- Closes the gap between neighbouring drive trays electrically, and lets cooling air through.
- Datum: x rearwards, y from the tray's mid-thickness, z from its mid-width.
- It lies between a plastic bezel, 14 thick with its back at x = 11.5, and two metal rail tabs at x = 11.6, which cover z = 17.5 to 35.1 and -17.5 to -35.1. It must earth to both tabs.
- Rail bosses, 5.3 diameter, pass through at z = 21.8 and -27.6.
- Neighbours carry the same shield at 16 mm pitch, so contact is at y = ±8.
- Each bezel wall, 1.2 thick, has six slots, x = 1.2 to 2.5, 5.4 long, at 10 mm pitch about z = 0. A lever and a button move behind the walls.
- Air openings: y ±5.3, z -17.6 to 16.5. A spring of 3 mm diameter bears on the shield at z = -21.9.
- Below z = -32.5 the way must stay free for light pipes.
- Indoor air; 200 swaps; 300,000 a year.

The room between bezel and tabs is 0.1 mm, and the sides must spring. That points to 0.1 mm stainless 301 in spring temper, pierced and folded in a progressive die.

Six arched fingers a side crest at y = 8.4, so each gives 0.4 mm against its neighbour. Their tips turn into the bezel's slots, where a passing tray cannot catch them. A strip along the crests links the fingers.

The back has 24 holes of 3.5 mm square at 4 mm pitch. It stays closed at the spring's seat, and an apron runs on to z = -32, under the lower tab.

Two tongues at each tab, 3 mm long and 1.8 wide, are bent up by 5°, or 0.26 mm. Pressed flat, each gives 3 × 193,000 × 0.00015 × 0.26 / 27 = 0.8 N, so the earth does not rely on the plastic staying tight. The stress is about 840 MPa, which needs the hard temper.

The model, in CadQuery:

```python
"""EMI shield."""

from math import radians, sin
import cadquery as cq

BOSS_D = 5.3
SCREWS = ((4.3, 21.8), (6.3, -27.6))  # x and z of each rail boss's front end
BACK = 11.5
SLOT_X = 1.7
SHIELD_T, SHIELD_R, SHIELD_L = 0.1, 0.4, 55
FINGERS, FINGER_PITCH, FINGER_W = 6, 10, 5
SHIELD_SIDE = ((BACK + SHIELD_T / 2, 7.4), (6, 8.35), (SLOT_X, 7.45), (SLOT_X, 6.3))  # corner, crest, knee, tip; the tips end within the wall, to clear lever and button when pressed
NOTCH_END, PORT_X, SLIT_X, SLIT_W = 5.1, (8.5, 10), (6.5, 8.8), 0.4
SPLIT_END, SPLIT_Z = 4.3, (-5, 15)
MESH, MESH_PITCH, MESH_COUNT = 3.5, 4, (3, 8)
APRON_Y, APRON_Z = 6.5, -32  # the back runs on under the lower tab, past its boss, and ends above the light pipes' way in
TONGUE_Y, TONGUE_W, TONGUE_L, TONGUE_BEND = 4.5, 1.8, 3, 5  # two sprung tongues press on each tab and earth the shield


def spread(count, pitch):
    return [(i - (count - 1) / 2) * pitch for i in range(count)]


def patch(u0, u1, v0, v1, r=0):
    """Sketches a rectangle between two pairs of edges."""
    sketch = cq.Sketch().push([((u0 + u1) / 2, (v0 + v1) / 2)]).rect(u1 - u0, v1 - v0).reset()
    return sketch.vertices().fillet(r).reset() if r else sketch


def shield_block(offset):
    """A solid block out to the given distance from the shield's middle line."""
    side = SHIELD_SIDE[:3]
    return (
        cq.Workplane("XY", origin=(0, 0, -SHIELD_L / 2))
        .polyline([(x, -y) for x, y in side[::-1]] + list(side))
        .close()
        .offset2D(offset, "intersection")
        .extrude(SHIELD_L)
        .edges("|Z")
        .fillet(SHIELD_R + SHIELD_T / 2 + offset)
    )


def shield_cuts():
    """Notches, ports and slits of each side: x from and to, z from and to, corner radius."""
    gaps = [(z - (FINGER_PITCH - FINGER_W) / 2, z + (FINGER_PITCH - FINGER_W) / 2) for z in spread(FINGERS - 1, FINGER_PITCH)]
    return ([(0, NOTCH_END, *z, 0.4) for z in gaps] + [(*PORT_X, *z, 0.2) for z in gaps]
            + [(*SLIT_X, z - SLIT_W / 2, z + SLIT_W / 2, 0.15) for z in spread(FINGERS - 2, FINGER_PITCH)]
            + [(0, SPLIT_END, z - SLIT_W / 2, z + SLIT_W / 2, 0.15) for z in SPLIT_Z])


def tongues():
    """The middle of each earth tongue's root, in y and z."""
    return [(y, z - TONGUE_L / 2) for _, z in SCREWS for y in (TONGUE_Y, -TONGUE_Y)]


rise = TONGUE_L * sin(radians(TONGUE_BEND))
back = cq.Workplane("YZ", origin=(BACK, 0, 0))

# the bent sheet, open between its tips
mouth = cq.Workplane("XY", origin=(SLOT_X, 0, 0)).box(1, 2 * SHIELD_SIDE[-1][1], SHIELD_L + 2)
shield = shield_block(SHIELD_T / 2).cut(shield_block(-SHIELD_T / 2)).cut(mouth)

# notches, ports and slits, through both sides
shield = shield.cut(
    cq.Workplane("XZ", origin=(0, 10, 0))
    .placeSketch(*[patch(*cut) for cut in shield_cuts()])
    .extrude(20)
)

# apron
shield = shield.union(back.placeSketch(patch(-APRON_Y, APRON_Y, APRON_Z, 0, 0.5)).extrude(SHIELD_T))

# mesh, holes for the bosses and the tongues' windows
mesh = (
    back.rarray(MESH_PITCH, MESH_PITCH, *MESH_COUNT)
    .placeSketch(patch(-MESH / 2, MESH / 2, -MESH / 2, MESH / 2, 0.4))
    .extrude(SHIELD_T)
)
holes = back.pushPoints([(0, z) for _, z in SCREWS]).circle(BOSS_D / 2 + 0.1).extrude(SHIELD_T)
windows = (
    back.pushPoints(tongues())
    .placeSketch(patch(-TONGUE_W / 2 - SLIT_W, TONGUE_W / 2 + SLIT_W, 0, TONGUE_L + SLIT_W))
    .extrude(SHIELD_T)
)
shield = shield.cut(mesh).cut(holes).cut(windows)

for y, z in tongues():  # drawn free; the tabs press them flat
    shield = shield.union(
        cq.Workplane("XZ", origin=(BACK, y + TONGUE_W / 2, z))
        .polyline([(0, 0), (SHIELD_T, 0), (SHIELD_T + rise, TONGUE_L), (rise, TONGUE_L)])
        .close()
        .extrude(TONGUE_W)
    )

result = shield
```
